A greasing head slides on two rods, driven by an air cylinder. This fixed part carries cylinder and rod bushes between two upright cheeks.

Origin: the cylinder's axis, on its front face; z along the outward stroke.
- Cylinder: 45 mm square, below z = 0, with M6 threads at (±17, ±17). Its coupling, 22 mm across, and the locknut under it draw back to z = 7. Thrust up to 550 N.
- Rods: 12 mm, parallel to z, at x = -33, y = ±42. Each runs in two bronze bushes, pressed in from opposite sides. Seat 16 mm, 8.5 deep; collar 20 mm across, 9.5 high.
- The moving foot comes down to z = 28.
- Cheeks: inner faces at y = ±66. At z = 9 each has M6 clearance holes at x = 15 and 33, and fixed 5 mm dowels at x = 4 and 44, reaching 10 mm inward.
- Ten a year.

Height is the tightest limit. From the cylinder's face to the lowered foot there are 28 mm, and a bush collar takes 9.5 of them. An 18 mm plate leaves 0.5 mm free and still holds two bushes of 8.5 mm end to end.

I mill it from 6061. Both 16 mm bush seats are reamed in one set-up, since rods that are not parallel would bind. A 24 mm hole lets the coupling sink into the plate. The cylinder's four screws are counterbored so that nothing stands up under the foot.

Two ears widen the plate from 112 to 132 mm to meet the cheeks. Each has two M6 threads, a reamed dowel hole and a dowel slot. The slot takes up any error in the dowels' spacing.

At full thrust the plate bends as a beam between the cheeks: 550 x 132 / 4 = 18 N·m, about 5 MPa beside the 24 mm hole.

The part in build123d (millimetres):

```python
"""Guide plate. The cylinder's axis stands at x = -85 here, not at x = 0 as in the brief; y and z are the same."""

from typing import NamedTuple
from build123d import *

X, Y, Z = Vector(1, 0, 0), Vector(0, 1, 0), Vector(0, 0, 1)
BOTH = (-1, 1)
STANDING = (Align.CENTER, Align.CENTER, Align.MIN)
PITCH = {3: 0.5, 4: 0.7, 5: 0.8, 6: 1, 8: 1.25, 10: 1.5, 16: 2}  # ISO 261 coarse
CLEARANCE = {4: 4.5, 5: 5.5, 6: 6.6, 8: 9, 10: 11}  # ISO 273 medium
COUNTERBORE = {4: (8, 4.5), 5: (10, 5.5), 6: (11, 6.5), 8: (15, 9)}  # DIN 974
LEAD_IN = 0.5
PLAY = 0.04
DOWEL_FLOAT = 1  # the second dowel of a pair lies in a slot that is this much longer than wide


class Bore(NamedTuple):
    """A hole that enters at a point. A tapped one has its major diameter over the length of its thread."""
    at: Vector
    along: Vector
    d: float
    depth: float
    kind: str = "plain"
    thread: float = 0
    pitch: float = 0
    seat: tuple = (0, 0)
    sink: float = 0


def plain(d, depth, spots, along=-Z, kind="plain"):
    return [Bore(Vector(p), along, d, depth, kind) for p in spots]


def reamed(d, depth, spots, along=-Z):
    return [Bore(Vector(p), along, d, depth, "reamed", sink=d + 2 * LEAD_IN) for p in spots]


def clear(m, depth, spots, along=-Z, sunk=False, sink=0):
    return [Bore(Vector(p), along, CLEARANCE[m], depth, seat=COUNTERBORE[m] if sunk else (0, 0), sink=sink) for p in spots]


def tapped(m, length, spots, along=-Z, blind=False):
    d, pitch = m if isinstance(m, tuple) else (m, PITCH[m])
    return [Bore(Vector(p), along, d, length + 3 * pitch * blind, "tapped", length, pitch) for p in spots]


def grid(xs, ys, zs):
    """Every point that the given coordinates make."""
    xs, ys, zs = (v if isinstance(v, (tuple, list, range)) else (v,) for v in (xs, ys, zs))
    return [(x, y, z) for x in xs for y in ys for z in zs]


def pair(middle, pitch):
    return (middle - pitch / 2, middle + pitch / 2)


def facing(at, z_dir, x_dir=None):
    return Location(Plane(origin=at, x_dir=x_dir, z_dir=z_dir))


class Ram(NamedTuple):
    """An air cylinder: its front face is z = 0, and its rod's shoulder stands at reach when drawn in."""
    bore: float
    stroke: float
    side: float
    length: float
    rod: float
    reach: float
    thread: tuple
    thread_l: float
    bolts: float = 0


HEAD_RAM = Ram(32, 50, 45, 83, 12, 7, (10, 1.25), 19, 34)
SLIDE_T = 18
SLIDE_W = 112
ROD_PITCH = 84
ROD_YS = pair(0, ROD_PITCH)
BUSH_D = 16
HEAD_RAM_X = -85
HEAD_ROD_X = -118
GUIDE_EARS = (-87, -35)
GUIDE_W = 132
FOOT_END, EAR_XS, EAR_DOWEL_XS = HEAD_ROD_X - 12, pair(sum(GUIDE_EARS) / 2, 18), pair(sum(GUIDE_EARS) / 2, 40)
GUIDE_RAM_SCREWS = clear(6, SLIDE_T, grid(pair(HEAD_RAM_X, HEAD_RAM.bolts), pair(0, HEAD_RAM.bolts), SLIDE_T), sunk=True)
EAR_DOWELS, EAR_SLOTS = ([h for s in BOTH for h in reamed(5, 11, [(x, s * GUIDE_W / 2, SLIDE_T / 2)], Y * -s)] for x in EAR_DOWEL_XS)
GUIDE_PLATE_HOLES = (GUIDE_RAM_SCREWS + plain(24, SLIDE_T, [(HEAD_RAM_X, 0, SLIDE_T)]) + reamed(BUSH_D, SLIDE_T, grid(HEAD_ROD_X, ROD_YS, SLIDE_T))
                     + [h for s in BOTH for h in tapped(6, 13, grid(EAR_XS, s * GUIDE_W / 2, SLIDE_T / 2), Y * -s, blind=True)] + EAR_DOWELS)


def boss(at, along, d, length, mode=Mode.ADD):
    with Locations(facing(at, along)):
        Cylinder(d / 2, length, align=STANDING, mode=mode)


def outline(corners, radius=0):
    """A polygon; a corner may give its own radius as a third number."""
    turn = sum(a[0] * b[1] - a[1] * b[0] for a, b in zip(corners, [*corners[1:], corners[0]]))
    with BuildSketch() as shape:
        Polygon(*[c[:2] for c in (corners if turn > 0 else corners[::-1])], align=None)
        for corner in corners:
            if r := corner[2] if len(corner) > 2 else radius:
                fillet(shape.vertices().sort_by_distance((*corner[:2], 0))[0], r)
    return shape.sketch


def drill(holes):
    for h in holes:
        if h.kind == "tapped":
            boss(h.at, h.along, h.d, h.thread, Mode.SUBTRACT)
        if h.depth > h.thread:
            boss(h.at, h.along, round(h.d - h.pitch, 1), h.depth, Mode.SUBTRACT)
        if h.seat[0]:
            boss(h.at, h.along, *h.seat, Mode.SUBTRACT)
        if h.sink:
            with Locations(facing(h.at, h.along)):
                Cone(h.sink / 2, h.d / 2, (h.sink - h.d) / 2, align=STANDING, mode=Mode.SUBTRACT)


def dowel_slot(hole, way):
    """The mouth of a slot in place of a dowel's hole: it holds the dowel sideways, and leaves it free along the way to the other dowel."""
    with BuildSketch(Plane(hole.at, x_dir=way, z_dir=-hole.along)) as mouth:
        SlotCenterToCenter(DOWEL_FLOAT, hole.d + PLAY)
    return mouth.sketch


def mill_dowel_slot(piece, hole, way):
    extrude(dowel_slot(hole, way), -hole.depth, mode=Mode.SUBTRACT)
    chamfer(piece.edges(Select.LAST).group_by(Axis(hole.at, hole.along))[0], LEAD_IN)


half = [(FOOT_END, SLIDE_W / 2, 4), (GUIDE_EARS[0] - 10, SLIDE_W / 2, 8), (GUIDE_EARS[0], GUIDE_W / 2, 1), (GUIDE_EARS[1], GUIDE_W / 2, 1)]
with BuildPart() as plate:
    extrude(outline(half + [(x, -y, r) for x, y, r in half[::-1]]), SLIDE_T)
    drill(GUIDE_PLATE_HOLES)
    for slot in EAR_SLOTS:
        mill_dowel_slot(plate, slot, X)

result = plate.part
```
